Innermost in a robot's elbow, a shaft carries up to 11 N m from a gear wheel to a drive tube at about 4,400 rpm. From its rear end, two 12 × 21 × 5 ball bearings sit at 0 and 7 mm, then a keyed wheel with a 12 mm bore at 12.5 to 22.5, and a 3 mm thrust washer. From there it runs inside a hollow shaft of 15 mm bore that turns at another speed, on 12 mm needle cups at 26 to 36 and 264 to 274 mm, with a small lip seal just beyond. The tube's female spline, module 0.5 with 21 teeth, takes the last 14 mm, ending at 310.5. Grease surrounds it. We build 800 robots a year, with one such shaft in each.

A solid bar is the natural choice, since the needle cups leave only 12 mm. I turn it from 42CrMo4, which can be hardened where the needles run, and grind two diameters. The first 23.5 mm is 12.01, so bearings and wheel press on from the rear. The rest is 11.995, the running fit for the needles, and slips through the hollow shaft without touching its 15 mm bore.

The spline's tips measure 11.5 mm, smaller than the journal, so the spline passes through both cups and the seal. Behind it an 8 mm neck of 9.1 mm lets the hob run out. That neck is the weakest section: 11,000 / (π × 9.1³ / 16) = 74 MPa at peak torque, low for this steel. A 4 mm key, 8 mm long, backs up the wheel's press fit.

The journal's last 4 mm, from 284.5 to 288.5 mm, are a smooth cone of 20° a side down to the neck. A square, sharp step there, 1.45 mm high, would catch the needles and cut the seal's lip as the hollow shaft slides on. The cone starts 7 mm beyond the seal, so cups and lip all run on the full journal.

CAD program (build123d, mm):

```python
"""J6 input shaft, along z. Its rear end, from which its neighbours' places are counted, lies at z = 87.5."""

import math
from collections import namedtuple
from build123d import *

FOREARM_LENGTH = 1295
RUN_PLAY, BOND_PLAY = 0.05, 0.02        # off a shaft that runs; off one that is set in retaining compound
PRESS = 0.01
DOWEL_SLOT = 0.6                        # how much longer than wide a reducer's slot for its dowel is
SHIM = 0.5                              # DIN 988; on this shaft, between the wheel and the ball bearing behind it
REAMED, UNDER_REAMER, DRILL_POINT = 0.2, 0.55, 0.3      # what a reamer takes off; how much deeper its hole is drilled; the point, of the diameter
PITCH = {4: 0.7, 5: 0.8, 6: 1, 8: 1.25, 10: 1.5, 12: 1.75, 16: 2, 20: 2.5}
TAP_DRILL = {4: 3.3, 5: 4.2, 6: 5, 8: 6.8, 10: 8.5, 12: 10.2, 16: 14, 20: 17.5}
KEY_SECTION = {4: (4, 2.5), 6: (6, 3.5), 8: (7, 4), 10: (8, 5)}                                                        # DIN 6885: height, depth in the shaft; hollow shafts take a smaller key
BALL_BEARING = {"6000": (10, 26, 8), "6001": (12, 28, 8), "6005": (25, 47, 12), "6702": (15, 21, 4), "6706": (30, 37, 4),
                "6801": (12, 21, 5), "6805": (25, 37, 7), "6813": (65, 85, 10), "6818": (90, 115, 13), "duplex": (20, 37, 18)}
Holes = namedtuple("Holes", "way spots d depth thread head sunk ream crossed slot", defaults=(0, 0, 0, False, False, None))
Key = namedtuple("Key", "shaft w length z")                         # on the +x side of a shaft along z
Spur = namedtuple("Spur", "module teeth z0 z1")
Bevel = namedtuple("Bevel", "teeth mate face")


def point(axis, level, u=0, v=0):
    """The point at a level along an axis; u and v are the other two coordinates, in their order."""
    return Vector({"x": (level, u, v), "y": (u, level, v), "z": (u, v, level)}[axis])


def toward(way):
    return point(way[1], 1 if way[0] == "+" else -1)


def polar(r, angle, at=(0, 0)):
    return at[0] + r * math.cos(math.radians(angle)), at[1] + r * math.sin(math.radians(angle))


def spaced(count, first=0):
    return [first + 360 * k / count for k in range(count)]


def holes(way, level, spots, d, depth, **more):
    return Holes(toward(way), [point(way[1], level, *spot) for spot in spots], d, depth, **more)


def threads(way, level, spots, d, length, depth=0, **more):
    return holes(way, level, spots, TAP_DRILL[d], depth or length + 2 * PITCH[d], thread=(d, length), **more)


def outline(axis, level, corners, r=0, inset=0):
    """A sketch across an axis. Corners are rounded to r, or to their own third number."""
    plane = {"x": Plane.YZ.offset(level), "y": Plane.XZ.offset(-level), "z": Plane.XY.offset(level)}[axis]
    with BuildSketch(plane) as sketch:
        Polygon(*[corner[:2] for corner in corners], align=None)
        if inset:
            offset(amount=-inset, kind=Kind.INTERSECTION)
        for corner in corners:
            radius = corner[2] if len(corner) > 2 else r
            if radius:
                fillet(sketch.vertices().sort_by_distance((*corner[:2], 0))[0], max(radius - inset, min(radius, 3)))
    return sketch.sketch


def round_ends(builder, axis, edges):
    for end, radius in zip((0, -1), edges):
        if radius:
            fillet(builder.faces().sort_by(Axis((0, 0, 0), point(axis, 1)))[end].edges(), radius)


def prism(axis, a, b, corners, r=0, edges=(0, 0), inset=0):
    """An outline extruded from a up to b, with the edges of its two ends rounded."""
    with BuildPart() as feature:
        extrude(outline(axis, a, corners, r, inset), amount=b - a, dir=point(axis, 1))
        round_ends(feature, axis, edges)
    return feature.part


def turned(profile, plane=Plane.XY):
    """A profile of (radius, height) revolved about a plane's normal."""
    with BuildPart() as feature:
        with BuildSketch(Plane(plane.origin, plane.x_dir, -plane.y_dir)):
            Polygon(*profile, align=None)
        revolve(axis=Axis(plane.origin, plane.z_dir))
    return feature.part


def cut(*bodies):
    add(list(bodies), mode=Mode.SUBTRACT)


def slot(plane, width, depth):
    with BuildPart() as feature:
        with BuildSketch(plane):
            SlotOverall(width + DOWEL_SLOT, width)
        extrude(amount=-depth)
    return feature.part


def drill(*groups):
    for group in groups:
        if group.slot:
            cut(*[slot(Plane(spot, group.slot, group.way), group.d, group.depth) for spot in group.spots])
            continue
        r = group.d / 2
        wall = [(r, -group.depth), (r, 0)]
        if group.thread:
            d, length = group.thread
            wall = [(r, -group.depth), (r, -length), (d / 2, -length), (d / 2, 0)]
        if group.ream:
            wall = [(r - REAMED / 2, -group.depth - UNDER_REAMER), (r - REAMED / 2, -group.depth), *wall]
        if group.head:
            wall += [(group.head / 2, 0), (group.head / 2, group.sunk)]
        profile = [(0, wall[0][1] - (group.ream or group.crossed) * DRILL_POINT * 2 * wall[0][0]), *wall, (0, group.sunk)]
        cut(*[turned(profile, Plane(spot, z_dir=group.way)) for spot in group.spots])


def key_shape(key, length, tight=0):
    """A key's outline, from its seat in the shaft outward."""
    with BuildPart() as feature:
        with BuildSketch(Plane((key.shaft / 2 - KEY_SECTION[key.w][1], 0, key.z), (0, 0, 1), (1, 0, 0))):
            SlotOverall(key.length, key.w - tight)
        extrude(amount=length)
    return feature.part


Motor = namedtuple("Motor", "side corners flange circle bolt pilot shaft shoulder tip stator brake encoder drum rated peak grams key")
SMALL = Motor(90, 108, 10, 90, 6, 70, 12, 16, 39, 96, 126, 160, 46, 4, 11, 4200, Key(12, 4, 16, 27.5))
Reducer = namedtuple("Reducer", "spigot steps bearings output back shaft key ratio rated grams over", defaults=(PRESS,))
J4_REDUCER = Reducer((64, 8), [(84, 64)], (54, 67, 6, 52, 14), (60, 70, 22.5), -4, (15, 22, -54, 50), Key(44, 6, 10, -48), 53, 400, (4200, 4400, 800, 430))
J4_SEAT = 180
J4_OUT = J4_SEAT + J4_REDUCER.output[1]
SPUR_BACKLASH = 0.04
BEVEL_MODULE = 2.5
BEVEL_ADDENDUM = 0.8 * BEVEL_MODULE
TRANSFER = Spur(2, 23, 5, 15)
MITRE = Bevel(14, 14, 7)
SPLINE_MODULE, SPLINE_PLAY, HOB_RUN_OUT = 0.5, 0.02, 8                  # involute splines, centred on their flanks
LARGE_SPLINE, SMALL_SPLINE = 44, 21                                     # teeth
WRIST_MOTOR_SEAT = 84
WRIST_FACE = -170
FOREARM_END = FOREARM_LENGTH + WRIST_FACE
GEAR_BOX_FLOOR = 78
TRANSFER_Y = GEAR_BOX_FLOOR + 0.3                                                         # the J6 pinion's bearings stand proud, so that the keepers clamp them
CROSS_SHAFT_END = TRANSFER_Y + TRANSFER.z1 + 0.05
J6_WHEEL_X = WRIST_MOTOR_SEAT + SMALL.shoulder
TAIL_SPACER = 2
TAIL_PITCH = BALL_BEARING["6801"][2] + TAIL_SPACER
J6_TAIL_X = J6_WHEEL_X - SHIM - BALL_BEARING["6801"][2] - TAIL_PITCH
STEADY_X = FOREARM_END - 9
CROSS_SEAT = TRANSFER_Y - 1 - BALL_BEARING["6001"][2]


def broken(profile, *corners, size=0.5):
    """The profile with a chamfer at each corner that is listed by its number."""
    points = [Vector(p) for p in profile]
    result = []
    for k, p in enumerate(points):
        ends = [p + (points[n % len(points)] - p).normalized() * size for n in (k - 1, k + 1)] if k in corners else [p]
        result += [(end.X, end.Y) for end in ends]
    return result


SHAFT_BEARING_X = J4_OUT + 7
ADAPTER_FLOOR = J4_OUT + 24
Circlip = namedtuple("Circlip", "bore groove thick z")             # DIN 472; z: the flank that bears
SLEEVE_CLIP = Circlip(BALL_BEARING["6805"][1], 39, 1.5, SHAFT_BEARING_X + BALL_BEARING["6805"][2])
MITRE_BACK = 27.5
CAP_NOSE = -MITRE_BACK - SHIM
PRESSURE_ANGLE = math.radians(20)


def half_tooth(module, teeth, backlash, r):
    """Half the angle that an involute tooth fills at a radius."""
    base = module * teeth / 2 * math.cos(PRESSURE_ANGLE)
    slope = math.acos(min(base / r, 1))
    return math.degrees((math.pi * module / 2 - backlash) / (module * teeth) + math.tan(PRESSURE_ANGLE) - PRESSURE_ANGLE - math.tan(slope) + slope)


def tip_radius(spur):
    return spur.module * (spur.teeth / 2 + 1)


def spur_gaps(spur, backlash=SPUR_BACKLASH):
    """The room between the teeth; a tooth stands on +x."""
    pitch = spur.module * spur.teeth / 2
    root, tip = pitch - 1.25 * spur.module, tip_radius(spur) + 0.1 * spur.module
    foot = max(root + 0.35 * spur.module, pitch * math.cos(PRESSURE_ANGLE))
    half = lambda r: 180 / spur.teeth - half_tooth(spur.module, spur.teeth, backlash, r)
    flank = [(r, half(r)) for r in (foot, (foot + tip) / 2, tip)]
    low = (root, half(root) - math.degrees((0.25 if spur.teeth < 35 else 0.15 if spur.teeth < 50 else 0.1) * spur.module / root))
    with BuildSketch(Plane.XY.offset(spur.z0 - 0.5)) as gaps:
        with BuildSketch(mode=Mode.PRIVATE) as gap:
            with BuildLine():
                for side in (-1, 1):
                    ThreePointArc(*[polar(r, side * a) for r, a in flank])
                    knee = [polar(root + 0.35 * spur.module, side * flank[0][1])] if foot > root + 0.45 * spur.module else []
                    Polyline(polar(foot, side * flank[0][1]), *knee, polar(low[0], side * low[1]))
                    Line(polar(tip, side * flank[2][1]), (tip + 1, 0))
                Line(polar(root, -low[1]), polar(root, low[1]))
            make_face()
        with PolarLocations(0, spur.teeth, 180 / spur.teeth):
            add(gap.sketch)
    return gaps.sketch


def spline(teeth, z0, z1):
    return Spur(SPLINE_MODULE, teeth, z0, z1)


def spline_sizes(teeth):
    """Diameters: the shaft's tips, the neck that the hob runs out in, and the hub's bore."""
    return SPLINE_MODULE * (teeth + 2), SPLINE_MODULE * (teeth - 2.5) - 0.15, SPLINE_MODULE * (teeth - 2) + 0.02


def spline_outline(teeth):
    """The section of the broach that cuts a hub."""
    flank = [(r, half_tooth(SPLINE_MODULE, teeth, 0, r)) for r in (SPLINE_MODULE * (teeth / 2 + height) for height in (-1.1, -0.3, 0.4, 1.2))]
    return [polar(r, angle + side * half) for angle in spaced(teeth) for side in (-1, 1) for r, half in flank[::-side]]


def cut_spline(teeth, hub=False):
    if hub:
        cut(prism("z", teeth.z0, teeth.z1, spline_outline(teeth.teeth)))
    else:
        with BuildPart(mode=Mode.PRIVATE) as gaps:
            extrude(spur_gaps(teeth, SPLINE_PLAY), amount=teeth.z1 - teeth.z0 + 1)
        cut(gaps.part)


def cone_point(bevel, height, toe=False):
    """(radius, z) at a height over the pitch cone, at the heel or the toe. The apex is the origin, and the gear lies below it."""
    cone = math.atan2(bevel.teeth, bevel.mate)
    length = BEVEL_MODULE * math.hypot(bevel.teeth, bevel.mate) / 2
    share = 1 - toe * bevel.face / length
    return share * (length * math.sin(cone) + height * math.cos(cone)), share * (height * math.sin(cone) - length * math.cos(cone))


SHAFT_D, SLEEVE_D, NEEDLE, NEEDLE_SEAL = 12, 25, (12, 16, 10), 3
JOURNAL = 11.995
NEEDLE_BORE = 15.985
SMALL_TIPS, SMALL_NECK, SMALL_HUB = spline_sizes(SMALL_SPLINE)
J5_ENGAGED, J6_ENGAGED = 20, 14                             # unequal, so that the wrist's two splines are found one after the other
PINION_TAIL = -200
J5_TAIL_SPLINE = spline(LARGE_SPLINE, PINION_TAIL, PINION_TAIL + J5_ENGAGED)
SMALL_KEY = Key(SHAFT_D, 4, 8, 0)
MITRE_TOE = cone_point(MITRE, BEVEL_ADDENDUM, True)
Shaft = namedtuple("Shaft", "z0 steps splines keys bore ends holes lead track", defaults=((), 0, (), (), 0, ()))
SLEEVE_TRACK = (SLEEVE_CLIP.z, ADAPTER_FLOOR + 4)
SLEEVE_LEAD = 6                                             # 20 degrees: it centres the adapter's bearing, and opens the lip of the seal behind that
NEEDLE_LEAD = 4                                             # 20 degrees too: it leads the needle cups and their seal's lip onto the J6 input shaft's journal
J5_WHEEL_X, J5_STUB_END, J6_STUB_END, J6_STUB_TAIL = 113.1, 365, 398, -240
TUBE_MOUTH, TUBE_END_PLAY = HOB_RUN_OUT - 1, 0.3            # a plain mouth leads each stub in before the teeth meet
J5_TUBE = (J5_STUB_END - J5_ENGAGED - TUBE_MOUTH, FOREARM_LENGTH + J5_TAIL_SPLINE.z1 + TUBE_MOUTH)
J6_TUBE = (J6_STUB_END - J6_ENGAGED - TUBE_MOUTH, FOREARM_LENGTH + J6_STUB_TAIL + J6_ENGAGED + TUBE_MOUTH)
J6_STEADIES = (710, 1040)                                   # bearings that slide into the J5 tube's honed bore: both tubes whirl far above their 4,400 rpm
MITRE_KEY, SEAT_D = SMALL_KEY._replace(z=-21), SHAFT_D + PRESS


def splined_end(teeth, end, length):
    """The last two steps of a shaft that ends in a spline."""
    tips, neck, _ = spline_sizes(teeth)
    return [(neck, end - length), (tips, end)]


def drive_tube(span, steps, teeth, engaged):
    tips, _, hub = spline_sizes(teeth)
    depth = TUBE_MOUTH + engaged + TUBE_END_PLAY
    return Shaft(span[0], steps, [spline(teeth, span[0], span[0] + depth), spline(teeth, span[1] - depth, span[1])], bore=hub, ends=[(tips + 0.3, TUBE_MOUTH)] * 2)


CROSS_ENGAGED = CROSS_SHAFT_END - TRANSFER_Y - HOB_RUN_OUT
SHAFTS = {
    "J5 input shaft": Shaft(J5_WHEEL_X, [(SLEEVE_D + PRESS, J5_WHEEL_X + 11), (SLEEVE_D - BOND_PLAY, J5_STUB_END - J5_ENGAGED - HOB_RUN_OUT), *splined_end(LARGE_SPLINE, J5_STUB_END, J5_ENGAGED)],
                            [spline(LARGE_SPLINE, J5_STUB_END - J5_ENGAGED, J5_STUB_END)], [Key(SLEEVE_D, 4, 8, J5_WHEEL_X + 5)], 15, [(NEEDLE_BORE, NEEDLE[2]), (NEEDLE_BORE, NEEDLE[2] + NEEDLE_SEAL)],
                            lead=SLEEVE_LEAD, track=SLEEVE_TRACK),
    "J6 input shaft": Shaft(J6_TAIL_X, [(SEAT_D, J6_WHEEL_X + 11), (JOURNAL, J6_STUB_END - J6_ENGAGED - HOB_RUN_OUT), *splined_end(SMALL_SPLINE, J6_STUB_END, J6_ENGAGED)],
                            [spline(SMALL_SPLINE, J6_STUB_END - J6_ENGAGED, J6_STUB_END)], [SMALL_KEY._replace(z=J6_WHEEL_X + 5)], lead=NEEDLE_LEAD),
    "J6 wrist shaft": Shaft(J6_STUB_TAIL, [(SMALL_TIPS, J6_STUB_TAIL + J6_ENGAGED), (SMALL_NECK, J6_STUB_TAIL + J6_ENGAGED + HOB_RUN_OUT), (JOURNAL, -MITRE_BACK), (SEAT_D, MITRE_TOE[1])],
                            [spline(SMALL_SPLINE, J6_STUB_TAIL, J6_STUB_TAIL + J6_ENGAGED)], [MITRE_KEY]),
    "Cross shaft": Shaft(CAP_NOSE - 9, [(SEAT_D, MITRE_TOE[1]), (13.5, CROSS_SEAT), (SHAFT_D - BOND_PLAY, TRANSFER_Y), *splined_end(SMALL_SPLINE, CROSS_SHAFT_END, CROSS_ENGAGED)],
                         [spline(SMALL_SPLINE, CROSS_SHAFT_END - CROSS_ENGAGED, CROSS_SHAFT_END)], [MITRE_KEY], holes=[threads("+z", CROSS_SHAFT_END, [(0, 0)], 5, 10.2)]),
    "J5 drive tube": drive_tube(J5_TUBE, [(30, STEADY_X - 4), (30 - RUN_PLAY, J5_TUBE[1])], LARGE_SPLINE, J5_ENGAGED),
    "J6 drive tube": drive_tube(J6_TUBE, [(15 - RUN_PLAY, J6_STEADIES[0] - 1), (15 + PRESS, J6_STEADIES[1] + 5), (15 - RUN_PLAY, J6_TUBE[1])], SMALL_SPLINE, J6_ENGAGED),
}


def shaft_steps(shaft):
    """Each length of a shaft: (diameter, from, to)."""
    return [(d, z0, z1) for (d, z1), z0 in zip(shaft.steps, [shaft.z0, *[end for _, end in shaft.steps]])]


def lead_cone(shaft):
    """(radius, z) of the cone's two ends: on the seat, and in the neck."""
    (seat, shoulder), (neck, _) = shaft.steps[-3:-1]
    return [(seat / 2, shoulder - shaft.lead), (neck / 2, shoulder)]


def shaft_profile(shaft):
    outside, z1 = [(d / 2, z) for d, *span in shaft_steps(shaft) for z in span], shaft.steps[-1][1]
    if shaft.lead:
        outside[-5:-3] = lead_cone(shaft)
    last = len(outside) - 1
    if not shaft.ends:
        return broken([*outside, (0, z1), (0, shaft.z0)], 0, last, size=0.8)
    (d0, deep0), (d1, deep1), r = *shaft.ends, shaft.bore / 2
    inside = [(d1 / 2, z1), (d1 / 2, z1 - deep1), (r, z1 - deep1), (r, shaft.z0 + deep0), (d0 / 2, shaft.z0 + deep0), (d0 / 2, shaft.z0)]
    return broken(outside + inside, 0, last, last + 1, last + 6, size=0.5)


shaft = SHAFTS["J6 input shaft"]

with BuildPart() as piece:
    add(turned(shaft_profile(shaft)))
    drill(*shaft.holes)
    for key in shaft.keys:
        cut(key_shape(key, 5, PRESS))
    for teeth in shaft.splines:
        cut_spline(teeth, hub=not shaft.keys)

result = piece.part
```
